The link is the strut of a toggle in locking pliers. Datum: its pivot in the moving handle, a 6 mm rivet in a fork 5.3 mm wide inside; x runs to the centre of its head, 82 mm away.

The head pushes on the flat end of an adjusting screw, 6.2 mm across, and at the same time on a flat track parallel to the screw's axis, 4.8 mm from the head's centre. It slides in a slit 5.4 mm wide. The link tilts between 20 and 45 degrees to the screw. A 3 mm spring pin crosses the head at its centre to keep it captive.

Two stops act on it. Locked, a release lever's nose meets it at (33, -15). Fully open, 59 degrees from straight, the fork's rounded floor meets its heel, about 12 mm from the pivot's centre.

Compression: 4.26 kN. Oiled, outdoors. 50,000 a year.

Every contact lies in one plane, so a flat plate can do it all: C45, 5 mm thick, blanked in one strip with the rivet's hole pierced, then drilled for the pin, then hardened. The pin's 3 mm hole is too small to pierce in this plate: at a shear strength of about 450 MPa, its punch would bear 4 × 5 × 450 / 3 = 3000 MPa and break. At 5 mm it nearly fills both the fork and the slit, which keep it upright.

The head's end is a full round of 4.8 mm radius. It therefore touches the screw's end and the track together at any tilt, and rocks without shifting the setting. Across the pin's hole, the weakest section, the stress is 4260 / ((9.6 - 3) × 5) = 129 MPa.

A hump stands 15.4 mm below the centre line, with 5 mm corners; one of these rolls on to the lever's nose as the toggle locks. Behind the pivot a heel extends 10.5 mm, and its corner meets the fork's floor to end the opening. So the outline itself sets both stops and no stop pins are needed.

The pivot hole is 6.2 mm, for free turning on the 6 mm rivet.

CAD program (CadQuery, mm):

```python
"""Link."""

import math

import cadquery as cq

RIVET_HOLE = 6.2
PIN_D = 3
LINK_LENGTH = 82  # from the pivot's centre to the head's
LINK_THICK, LINK_HEAD = 5, 4.8  # it fills its fork in the moving handle
LINK = [(-4.6, -7.5, 7.5), (28.5, -7.5, 3), (31.5, -15.4, 5), (39, -15.4, 5), (42.5, -7.5, 4), (72, -3.8, 10), (78, -LINK_HEAD, 10),
        (LINK_LENGTH + LINK_HEAD, -LINK_HEAD, LINK_HEAD - 0.01), (LINK_LENGTH + LINK_HEAD, LINK_HEAD, LINK_HEAD - 0.01), (78, LINK_HEAD, 10),
        (55, 9.5, 20), (40, 7.8, 1), (35.5, 4, 5), (29.5, 7.5, 2), (-11.3, 7.5, 1.5)]


def outline(corners):
    """Closed polyline through (x, y, radius) corners, each rounded to its radius."""
    points = [cq.Vector(x, y) for x, y, _ in corners]
    arcs = []
    for i, (_, _, radius) in enumerate(corners):
        corner = points[i]
        back = (points[i - 1] - corner).normalized()
        ahead = (points(i + 1) if callable(points) else points[(i + 1) % len(points)]) - corner
        ahead = ahead.normalized()
        half = back.getAngle(ahead) / 2
        setback = radius / math.tan(half)
        middle = corner + (back + ahead).normalized() * (radius / math.sin(half) - radius)
        arcs.append([p.toTuple()[:2] for p in (corner + back * setback, middle, corner + ahead * setback)])

    line = cq.Workplane("XY").moveTo(*arcs[0][0]).threePointArc(*arcs[0][1:])
    for start, middle, end in arcs[1:]:
        line = line.lineTo(*start).threePointArc(middle, end)
    return line.close()


link = (
    outline(LINK)
    .moveTo(0, 0).circle(RIVET_HOLE / 2)
    .moveTo(LINK_LENGTH, 0).circle(PIN_D / 2)
    .extrude(LINK_THICK / 2, both=True)
)

result = link
```
